This part closes the front of a sprayer's hood and lets in the engine's cooling air, through at least 0.2 m² of opening that is meshed from behind. Sizes are from the machine's middle, the ground, and forward from the hood's front edge. Four tabs, tapped M6, stand 350 mm to each side, 43 forward, at heights of 960 and 1,320; their faces close in by 10° toward the front. Upright plates with electronics, 293 mm to each side, reach 198 forward up to 1,250 high, and 158 at 1,320. A sensor mast bolts through to a steel seat, 44 forward and 1,478 high, which slopes down to the front by 27°; its M8 bolts are 55 mm to each side. Leads pass at its middle and 61 mm further down the slope. Sun, branches and spray; 25 a year.

Twenty-five a year in strong sun suggests vacuum-formed ASA, which keeps its colour unpainted and needs only a simple mould. A 6 mm sheet leaves a wall of about 3.5 mm after the draw.

The shell is open behind and below. It is 723 mm wide at the rear and about 630 at the front, and some 260 deep. The sides taper by 10°, as the tabs do, which also frees it from the mould. The front leans back above 1,175 mm and follows the electronics' plates. Edges have a radius of 30 mm, so the sheet doesn't thin sharply there.

The router cuts two windows, 526 mm wide and 226 and 201 high, together 0.22 m². The bar left between them keeps the front stiff. Four 9 mm holes meet the tabs. On the slope, two 16 mm holes pass the mast's bolts and two of 20 mm its leads; the steel seat beneath carries the mast. In 9 mm holes the mast's bolts would squeeze the shell between mast and seat: about 17 kN each on some 640 mm² is 26 MPa, under which ASA creeps in the sun, and the bolts slacken. So a steel spacer goes round each bolt, 14 mm across, bored 9 mm and 4 mm long. It takes the clamp from mast to seat, and leaves the 3.5 mm wall 0.5 mm of play.

The part in CadQuery (millimetres):

```python
"""Nose. x = 0 is the machine's middle and z = 0 the ground; forward is -y, and the hood's front edge lies at y = -502."""

import cadquery as cq

HOOD_WALL = 3
NOSE_PLANES = [((0, -630, 1440), (0, -0.5, 1)), ((0, -765, 1175), (0, -1, 0.51)), ((0, -765, 1175), (0, -1, -0.045)), ((366, -480, 0), (1, -0.18, 0)), ((200, -480, 1515), (0.3, -0.5, 1))]
NOSE_REAR, NOSE_LOW, NOSE_R, NOSE_WALL = -505, 890, 30, 3.5
GRILLE_Z = (1036, 1298)
GRILLE_WINDOW = (526, 226, 15)
NOSE_SCREW_Y = -545
PANEL_HOLE = 9
MAST_FOOT_Y = -548
MAST_BOLT_X = 55
MAST_SPACER_HOLE = 16  # for a steel spacer round each bolt, 14 across and 4 long, which keeps the clamp off the shell
MAST_HOLE = 20
SIDES = (-1, 1)


def block(x0, x1, y0, y1, z0, z1):
    """A box between limits."""
    return cq.Workplane("XY", origin=(x0, y0, z0)).box(x1 - x0, y1 - y0, z1 - z0, centered=False)


def rounded_hull(planes, limits, r, inset):
    """What lies behind the planes and their mirror images, with all edges rounded by r, and its surface moved in by inset."""
    core = block(*limits)
    for point, normal in planes:
        for s in (SIDES if normal[0] else (1,)):
            plane = cq.Plane((s * point[0], *point[1:]), normal=(s * normal[0], *normal[1:]))
            core = core.cut(cq.Workplane(plane).workplane(offset=-r).rect(5000, 5000).extrude(5000))
    shells = core.solids().shell(r - inset).shells().vals()
    outside = max(shells, key=lambda shell: shell.Area())
    return cq.Workplane(obj=cq.Solid.makeSolid(outside))


def nose_body(inset):
    return rounded_hull(NOSE_PLANES, (-450, 450, -900, NOSE_REAR + 40, NOSE_LOW - 70, 1700), NOSE_R, inset)


def nose_screw(side, z):
    (px, py, _), (nx, ny, _) = NOSE_PLANES[3]
    x = px - ny * (NOSE_SCREW_Y - py) / nx
    return cq.Plane((side * x, NOSE_SCREW_Y, z), xDir=(-side * ny, nx, 0), normal=(side * nx, ny, 0))


def mast_seat():
    (_, py, pz), (_, ny, nz) = NOSE_PLANES[0]
    z = pz - ny * (MAST_FOOT_Y - py) / nz
    return cq.Plane((0, MAST_FOOT_Y, z), xDir=(1, 0, 0), normal=NOSE_PLANES[0][1])


NOSE_SCREWS = [nose_screw(s, z) for s in SIDES for z in (960, 1320)]
MAST_SEAT = mast_seat()


def drills(plane, d, spots=((0, 0),)):
    return cq.Workplane(plane).workplane(offset=4).pushPoints(list(spots)).circle(d / 2).extrude(-(HOOD_WALL + 8))


def nose_window(face, z):
    """The opening for a grille, its height as seen from ahead."""
    width, height, r = GRILLE_WINDOW
    upright = -cq.Vector(*face[1]).normalized().y
    return (
        cq.Workplane("XZ", origin=(0, NOSE_REAR, z))
        .rect(width, round(height * upright))
        .extrude(400)
        .edges("|Y")
        .fillet(r)
    )


nose = (
    nose_body(0)
    .cut(nose_body(NOSE_WALL))
    .intersect(block(-500, 500, -900, NOSE_REAR, NOSE_LOW, 1700))
)
for face, z in zip(NOSE_PLANES[2:0:-1], GRILLE_Z):
    nose = nose.cut(nose_window(face, z))
for screw in NOSE_SCREWS:
    nose = nose.cut(drills(screw, PANEL_HOLE))
nose = nose.cut(drills(MAST_SEAT, MAST_HOLE, [(0, 0), (0, -61)]))
nose = nose.cut(drills(MAST_SEAT, MAST_SPACER_HOLE, [(s * MAST_BOLT_X, 0) for s in SIDES]))

result = nose
```
